Beside a turbine's inlet bend, an electromagnet holds a safety trip, and it needs a shield on the bend's side, with cover and support for its cable. With the hand lever's pivot as datum, x away from the runner and y up, the bracket's flat back has M6 threads at (107, −10) and (235, −10) and ends at x = 257; the magnet, 80 mm in diameter, spans x = 126 to 166 on an axis at y = 85, and the post behind it has its top at y = 154, with an M8 thread at x = 181, 70 mm in front of that back. Cable clips sit at (285, 130) and (347, 98), the 24 mm thick lever swings to 37° past upright in front of the shield, loads are only cable and a leaning hand, and one is fitted to each of 20 machines a year.

One sheet can be shield, roof and cable carrier, so I cut it by laser from 5 mm mild steel S235, fold it once and paint it. At 20 a year that needs no tool of its own.

The upright part bolts to the bracket's back by two M6 screws and stands between bend and magnet. At the top, a 96 mm length folds forward by 100 mm, rests on the post and is held by the M8 bolt. Plate, post and bracket then brace each other, and the roof covers the cable where it leaves the magnet. Its two front corners are rounded to 10 mm, as a hand leans there and works the lever, and square ones could cut it.

The fold starts only at x = 161. There its corner stays about 20 mm clear of the lever at the end of its swing. A notch beside the fold lets the sheet bend without tearing.

Beyond the bracket the sheet runs on as a tail, 102 mm long, with holes for the two cable clips. At the near end the sheet stops at y = 161, with its corner rounded to 10 mm too. It already stands 36 mm above the magnet there, and anything higher would hold nothing and shield nothing.

CAD program (FreeCAD, mm):

```python
"""Trip guard. Plate between the bend and the magnet, folded over the post as a roof for its cable.

The finished piece has z along the turbine's jet, away from the runner, from the sheet's near edge (the brief's x = 85), y up from 10 above the lever's pivot,
and x forward from the bracket's back. Sizes in _S and _V, and the outline's corners, are from the machine's own axes, where the pivot is at (1305, -10)."""

import math
import FreeCAD as App
import Part
from FreeCAD import Vector


def sin(angle):
    return math.sin(math.radians(angle))


def cos(angle):
    return math.cos(math.radians(angle))


CORNER_R = 10  # where a hand leans and works the lever
TRIP_U = 275
TRIP_V = 75
TRIP_PAD_U = 205
LEVER_S = 1305
LEVER_V = -10
LEVER_LEAN = 33
CRANK_R = (TRIP_V - LEVER_V) / cos(LEVER_LEAN)  # from the hand lever's pivot to its pins, which push the trip's rod and are level with it when the lever is parked
TRIP_TRAVEL = 2 * CRANK_R * sin(LEVER_LEAN)
FORK_PIN_D = 12
LOST_MOTION = 6
CATCH_L = 44
CATCH_S = LEVER_S - TRIP_TRAVEL / 2 + FORK_PIN_D / 2 + LOST_MOTION + CATCH_L / 2
SHELF_END_S = 1562
MAGNET_L = 40
ARMATURE_T = 12
ARMATURE_PAD = (6.6, 24, 3)
ARMATURE_S = CATCH_S + CATCH_L / 2 + ARMATURE_PAD[2]
MAGNET_S = ARMATURE_S + ARMATURE_T + TRIP_TRAVEL
GUARD_S, GUARD_T, GUARD_FOOT, GUARD_TOP, GUARD_FOLD, GUARD_ROOF = 1390, 5, -36, 149, 76, 100
GUARD_TAIL, GUARD_CLIPS = [(SHELF_END_S, 30, 20), (1664, 66, 6), (1664, 108, 6)], [(1590, 120), (1652, 88)]  # carries the magnet's cable on past the bracket
GUARD_SCREWS = [(1412, -20), (1540, -20)]
POST_S = MAGNET_S + MAGNET_L
POST_L = 30
METRIC = {4: (0.7, 4.5, 7, 2.8, 3.2, 7), 5: (0.8, 5.5, 8, 3.5, 4.7, 8.5), 6: (1, 6.6, 10, 4, 5.2, 10), 8: (1.25, 9, 13, 5.3, 6.8, 13), 10: (1.5, 11, 16, 6.4, 8.4, 16),
          12: (1.75, 13.5, 18, 7.5, 10.8, 18), 16: (2, 17.5, 24, 10, 14.8, 24), 20: (2.5, 22, 30, 12.5, 18, 30), 24: (3, 26, 36, 15, 21.5, 36)}


def side_plane(z=0):
    """On a piece that lies along the jet: x along the jet, y up, z to the left."""
    return App.Placement(Vector(0, 0, z), App.Rotation(Vector(0, 1, 0), -90))


def outline(points):
    """A face with corners (x, y) or (x, y, fillet)."""
    flat = [Vector(p[0], p[1], 0) for p in points]
    corners = []
    for i, point in enumerate(points):
        corner = flat[i]
        if len(point) == 2:
            corners.append([corner])
            continue
        r = point[2]
        back = (flat[i - 1] - corner).normalize()
        ahead = (flat[(i + 1) % len(flat)] - corner).normalize()
        half = back.getAngle(ahead) / 2
        reach = r / math.tan(half)
        middle = corner + (back + ahead).normalize() * (r / math.sin(half) - r)
        corners.append([corner + back * reach, middle, corner + ahead * reach])
    edges = []
    for before, corner in zip(corners[-1:] + corners[:-1], corners):
        edges.append(Part.makeLine(before[-1], corner[0]))
        if len(corner) == 3:
            edges.append(Part.Arc(*corner).toShape())
    return Part.Face(Part.Wire(edges))


def plate(points, z0, z1):
    return outline(points).translated(Vector(0, 0, z0)).extrude(Vector(0, 0, z1 - z0))


FRAME_PAD = TRIP_U - TRIP_PAD_U


def guard_outline(top):
    """The upright sheet, with its folded part drawn on to the height top; the notch relieves the bend."""
    fold, notch = GUARD_S + GUARD_FOLD, GUARD_TOP - 2 * GUARD_T - 2
    return [(GUARD_S, GUARD_FOOT, 4), (SHELF_END_S, GUARD_FOOT, 4), *GUARD_TAIL, (SHELF_END_S, notch), (SHELF_END_S, top), (fold, top), (fold, notch), (fold - 6, notch),
            (GUARD_S + 24, notch + 14), (GUARD_S, notch + 14, CORNER_R)]


top, under = GUARD_TOP - 2 * GUARD_T - 1, GUARD_TOP - GUARD_T
sheet = plate(guard_outline(top), 0, GUARD_T)
sheet = sheet.cut([Part.makeCylinder(METRIC[6][1] / 2, GUARD_T, Vector(x, y, 0)) for x, y in GUARD_SCREWS + GUARD_CLIPS])
sheet.Placement = side_plane(-GUARD_S)

roof = plate([(0, top), (0, under, GUARD_T), (GUARD_ROOF, under), (GUARD_ROOF, GUARD_TOP), (-GUARD_T, GUARD_TOP, 2 * GUARD_T), (-GUARD_T, top)], GUARD_FOLD, SHELF_END_S - GUARD_S)
roof = roof.makeFillet(CORNER_R, [edge for edge in roof.Edges if edge.CenterOfMass.x > GUARD_ROOF - 1 and edge.Length < 2 * GUARD_T])  # its two front corners
roof = roof.cut(Part.makeCylinder(METRIC[8][1] / 2, GUARD_T, Vector(FRAME_PAD, under, POST_S + POST_L / 2 - GUARD_S), Vector(0, 1, 0)))

result = sheet.fuse(roof).removeSplitter()
Part.show(result)
```
